Two upright supports carry the hinge of a robot's tipping tray; this is the one nearer the nose. Datum: hinge axis and the support's front face; x to the robot's left, y to the tail, z up.

- Bearing housing on the rear face: 25 mm spigot at the hinge, three M3 on a 39 mm circle, the first at +x.
- Chassis at z −64.5: M5 from below at x 55, y 18.
- Side rail, top at z −52.5, x −20 to −12, flat from y 12 toward the tail: M4 from below at x −16, y 18.
- Tilt motor, 42 mm diameter, passes through at x 43.5, z −29.4.
- Two M8 proximity switches: (57.5, 17.1) and (−10.8, 31.2).
- Stop rod: M4 at (0, −31).
- Loads: 120 N up or down at the bearing; with the tray against its end stop, 320 N to the left at the stop rod and 360 N to the right at the bearing.
- Ceiling at z 44.
- 3,000 a year, no welding.

All the round interfaces lie in one upright plane and the two screw seats are level, at different heights. That is a flat sheet with two tabs bent from its lower edge: 3 mm 5052-H32, laser and brake.

The foot is 30 wide and stands on the chassis. The lug is 15 wide and stands on the rail, 12 mm higher. Both point to the tail and reach 26 mm, with the screws 18 mm from the front face. A 4 mm relief beside the lug lets the two bends end at their own heights. The screws come from below, so the tabs hold pressed-in nuts.

At the end stop, bearing and stop rod push opposite ways, 64.5 and 33.5 mm above the chassis. That leaves 360 × 64.5 − 320 × 33.5 = 12,500 Nmm, or 176 N up or down at each of the two screws, 71 mm apart. It acts in the plane of the sheet, where it is stiff. The tabs take it across their thickness. The foot is lifted 16.5 mm from its screw, which bends it at 176 × 16.5 / 35.4 = 82 MPa beside the nut's hole. The lug is pressed down 10.5 mm ahead of the rail's flat top, which bends it at 176 × 10.5 / 22.5 = 82 MPa. The 120 N at the bearing bends the lug more: upward, it lifts the lug with 120 × 55 / 71 = 93 N, 16.5 mm from its screw, and beside the nut's hole only 9.6 mm of width is left. That makes 93 × 16.5 / 14.4 = 107 MPa. The sheet yields at about 160 MPa, so both hold.

The motor's hole is 43 mm, leaving 0.5 mm all round, and 18.5 mm of sheet remains between it and the bearing's bore. The top stops at z 39, 5 mm under the ceiling.

The part in build123d (millimetres):

```python
"""Front cheek. The motor passes through it; it holds both tilt switches.

Drawn in the robot's axes: the hinge lies at x -100, z 85, and the front face at y -128.
"""

import math
from build123d import *

def polar(r, angle, about=(0, 0)):
    return (about[0] + r * math.cos(math.radians(angle)), about[1] + r * math.sin(math.radians(angle)))


HINGE_X, HINGE_Z, TILT = -100, 85, 55
CHASSIS_Z = 18
CHASSIS_T = 2.5
DECK_Z = CHASSIS_Z + CHASSIS_T
MOTOR_D = 42
PILOT_D = 25
GEARBOX_X = 112
BRACKET_T = 8
RAIL_H = 12
RAIL_X, RAIL_Z = GEARBOX_X + BRACKET_T / 2, DECK_Z + RAIL_H
MODULE = 1.5
PINION_TEETH = 17
SECTOR_TEETH = 53
CENTRES, MESH_ANGLE = MODULE * (PINION_TEETH + SECTOR_TEETH) / 2, -34
HINGE = (HINGE_X, HINGE_Z)
TILT_MOTOR = polar(CENTRES, MESH_ANGLE, HINGE)
FRAME_T, FRAME_FRONT, FRAME_REAR, FRAME_X0, FRAME_X1, FRAME_TOP = 3, -128, -52, -123, -30, 124
FRAME_FOOT, FOOT_W, LUG_W, RELIEF_W = 26, 30, 15, 4
FRAME_SCREW_YS = (FRAME_FRONT + 18, FRAME_REAR - 18)
FRAME_SCREWS, LUG_SCREWS = ([(x, y) for y in FRAME_SCREW_YS] for x in (FRAME_X1 - FOOT_W / 2, -RAIL_X))
HOUSING_HOLES = [polar(19.5, 120 * k) for k in range(3)]
ARM_ANGLE = 29
ARM_W = 30
STOP_DROP = 31
STOP_ROD = (HINGE_X, HINGE_Z - STOP_DROP)
LEVEL_R, TIPPED_R, SWITCH_LEAD = 60, 33, 2  # the switches sense an arm that carries the tray; its edges reach them so many degrees before either end of the tray's travel
TILT_SWITCHES = [polar(r, ARM_ANGLE + tilt + edge * (math.degrees(math.asin(ARM_W / 2 / r)) - SWITCH_LEAD), HINGE) for r, tilt, edge in ((LEVEL_R, 0, -1), (TIPPED_R, TILT, 1))]
CLEAR = {3: 3.4, 4: 4.5, 5: 5.5, 6: 6.6}  # ISO 273, medium


def across(y):
    """The plane at y whose sketch axes are x and z; it extrudes toward the nose."""
    return Plane.XZ.offset(-y)


def outline(corners):
    """A face through corners (u, v) or (u, v, radius)."""
    turning = sum(a[0] * b[1] - a[1] * b[0] for a, b in zip(corners, [*corners[1:], corners[0]]))
    with BuildSketch(mode=Mode.PRIVATE) as sketch:
        Polygon(*[c[:2] for c in corners][::1 if turning > 0 else -1], align=None)
        for u, v, radius in (c for c in corners if len(c) == 3):
            fillet(sketch.vertices().sort_by_distance((u, v, 0))[0], radius)
    return sketch.sketch.face()


def bent(line, t):
    """Section of a sheet along a centre line with square corners; the inside radius is one thickness."""
    ways = [(Vector(b) - Vector(a)).normalized() for a, b in zip(line, line[1:])]
    lefts = [Vector(-w.Y, w.X) * t / 2 for w in ways]
    sides = []
    for side in (1, -1):
        corners = [tuple(Vector(line[0]) + lefts[0] * side)[:2]]
        for k, point in enumerate(line[1:-1]):
            inside = ways[k].cross(ways[k + 1]).Z * side > 0
            corners.append((*tuple(Vector(point) + (lefts[k] + lefts[k + 1]) * side)[:2], t if inside else 2 * t))
        sides.append([*corners, tuple(Vector(line[-1]) + lefts[-1] * side)[:2]])
    return outline(sides[0] + sides[1][::-1])


CLINCH = {3: (4.2, 6.3, 1.5), 4: (5.4, 7.9, 2), 5: (6.4, 8.7, 2)}  # self-clinching nuts: hole, body, height
FOOT_ROOT_Z, LUG_ROOT_Z = (z + 2 * FRAME_T + 1 for z in (DECK_Z, RAIL_Z))


def cheek_foot(x0, width, middle_y, root_z, reach):
    """A tab that leaves an upright sheet downward at root_z and is bent level; reach counts along y from the sheet's far face."""
    t = FRAME_T
    level_z, tip_y = root_z - 1 - 1.5 * t, middle_y + reach - math.copysign(t / 2, reach)
    foot = Solid.extrude(Plane.YZ.offset(x0) * bent([(middle_y, root_z), (middle_y, level_z), (tip_y, level_z)], t), (width, 0, 0))
    return foot.fillet(3, [e for e in foot.edges().filter_by(Axis.Z) if abs(e.center().Y - tip_y) < 0.01])


face_y = FRAME_FRONT
inward = 1
holes = [(MOTOR_D + 1, [TILT_MOTOR]), (8.4, TILT_SWITCHES)]
inner_edge = [(FRAME_X1, FOOT_ROOT_Z)]
lugs = ()

t, relief_x = FRAME_T, FRAME_X0 + LUG_W + RELIEF_W
middle = face_y + inward * t / 2
shape = outline([(FRAME_X0, LUG_ROOT_Z), (relief_x, LUG_ROOT_Z, 3), (relief_x, FOOT_ROOT_Z, 2), *inner_edge, (FRAME_X1, FRAME_TOP - 12, 6), (HINGE_X + 10, FRAME_TOP, 10), (FRAME_X0, FRAME_TOP, 12)])
shared = [(PILOT_D, [HINGE]), (CLINCH[3][0], [(HINGE_X + x, HINGE_Z + z) for x, z in HOUSING_HOLES]), (CLEAR[4], [STOP_ROD])]
with BuildPart() as angle:
    with BuildSketch(across(middle)):
        add(shape)
        for d, places in shared + holes:
            with Locations(*places):
                Circle(d / 2, mode=Mode.SUBTRACT)
    extrude(amount=t / 2, both=True)
    add([cheek_foot(FRAME_X0, LUG_W, middle, LUG_ROOT_Z, inward * FRAME_FOOT), cheek_foot(FRAME_X1 - FOOT_W, FOOT_W, middle, FOOT_ROOT_Z, inward * FRAME_FOOT), *lugs])
    for d, places, seat in ((5, FRAME_SCREWS, DECK_Z), (4, LUG_SCREWS, RAIL_Z)):
        with Locations(*[(x, y, seat) for x, y in places]):
            Hole(CLINCH[d][0] / 2, t)

result = angle.part
```
